Every motor controller on a farm drone has a status light on its board. The light shines out through a window in the end of the controller's metal housing, and this part closes that window.

- The end face is 54 mm wide and 24 mm high. Its upright corners are rounded 4 mm, which leaves 46 mm of its width flat. The window is 24 mm wide and 17 mm high, and starts at the housing's lower rim.
- The window is open at that rim. The rim stands on a rubber gasket, squeezed to 1.6 mm, on an aluminium carrier. Gasket and carrier end flush with the end face.
- The crew should see the light from the side as well as from straight ahead.
- It must keep out rain, spray and dust, and survive knocks when the machine is folded.
- No screws may enter the housing here, because the board lies close behind.
- 240,000 a year.

The part must pass light and take knocks, so it is clear polycarbonate, injection moulded.

It is a shallow cup, 46 mm wide and about 24 mm high, which covers the window and stays on the end face. It stands 7 mm proud, so light leaves through its sides as well as its front.

With no screws allowed, it is glued on by its edge. That edge is 1.8 mm wide all round. The front is also 1.8 mm thick, so the whole cup has an even wall that cools evenly and stays clear of sink marks.

The glue alone doesn't keep the rain out. The window is open at the rim, so 24 mm of the cup's lower edge has no metal behind it, and a plain cup would leave a slit of about 0.1 mm between itself and the gasket. So a sill runs from this edge 2 mm into the window, as deep as the housing's wall, and stands on the gasket in place of the missing rim. The gasket is 2 mm thick when free, and the sill squeezes it to 1.7 mm as the housing is screwed down. The sill is 23.4 mm wide, which leaves about 0.3 mm at each end. Glue must fill both gaps, flush with the rim, before the housing goes onto its gasket.

The sides lean 4° inside and out, which lets the cup leave a plain two-part mould with no slides. The sill narrows by 1° a side toward its tip, and is formed in the same mould half as the cup's inside. The outer front edge is rounded 2.5 mm and the inner one 0.9 mm, so the front has no sharp corner for a knock to start a crack. The sill's ends do meet the cup's edge in sharp inside corners, which only the glue in the two gaps backs up.

The model, in FreeCAD:

```python
"""Lamp lens. x runs up the housing's end face from its lower rim, y across the face, z out of it; the open side lies at z = 0."""

import math
import FreeCAD as App
import Part
from FreeCAD import Vector


def tan(a):
    return math.tan(math.radians(a))


def oblong(u0, u1, v0, v1, z, r=0):
    """A rectangular wire at height z with corners of radius r."""
    if not r:
        return Part.makePolygon([Vector(u0, v0, z), Vector(u1, v0, z), Vector(u1, v1, z), Vector(u0, v1, z), Vector(u0, v0, z)])
    up = Vector(0, 0, 1)
    return Part.Wire([
        Part.makeLine(Vector(u0 + r, v0, z), Vector(u1 - r, v0, z)),
        Part.makeCircle(r, Vector(u1 - r, v0 + r, z), up, 270, 360),
        Part.makeLine(Vector(u1, v0 + r, z), Vector(u1, v1 - r, z)),
        Part.makeCircle(r, Vector(u1 - r, v1 - r, z), up, 0, 90),
        Part.makeLine(Vector(u1 - r, v1, z), Vector(u0 + r, v1, z)),
        Part.makeCircle(r, Vector(u0 + r, v1 - r, z), up, 90, 180),
        Part.makeLine(Vector(u0, v1 - r, z), Vector(u0, v0 + r, z)),
        Part.makeCircle(r, Vector(u0 + r, v0 + r, z), up, 180, 270),
    ])


def pad(u0, u1, v0, v1, r, z0, z1, draft):
    """An oblong solid from z0 to z1 that narrows toward z1."""
    d = abs(z1 - z0) * tan(draft)
    start = oblong(u0, u1, v0, v1, z0, r)
    end = oblong(u0 + d, u1 - d, v0 + d, v1 - d, z1, r - d if r else 0)
    return Part.makeLoft([start, end], True, True)


def blended_pad(u0, u1, v0, v1, r, z0, z1, draft, blend):
    """A pad or pocket whose edges at z1 are rounded."""
    solid = pad(u0, u1, v0, v1, r, z0, z1, draft)
    return solid.makeFillet(blend, [e for e in solid.Edges if abs(e.CenterOfMass.z - z1) < 1e-3])


lens = blended_pad(0.1, 24, -23, 23, 4, 0, 7, 4, 2.5)
lens = lens.cut(blended_pad(1.9, 22.2, -21.2, 21.2, 2.2, 0, 5.2, 4, 0.9))
sill = pad(0.1, 1.9, -11.7, 11.7, 0, 0, -2, 1)  # the sill, which stands on the gasket in the open foot of the window
lens = lens.fuse(sill).removeSplitter()

result = lens
Part.show(result)
```
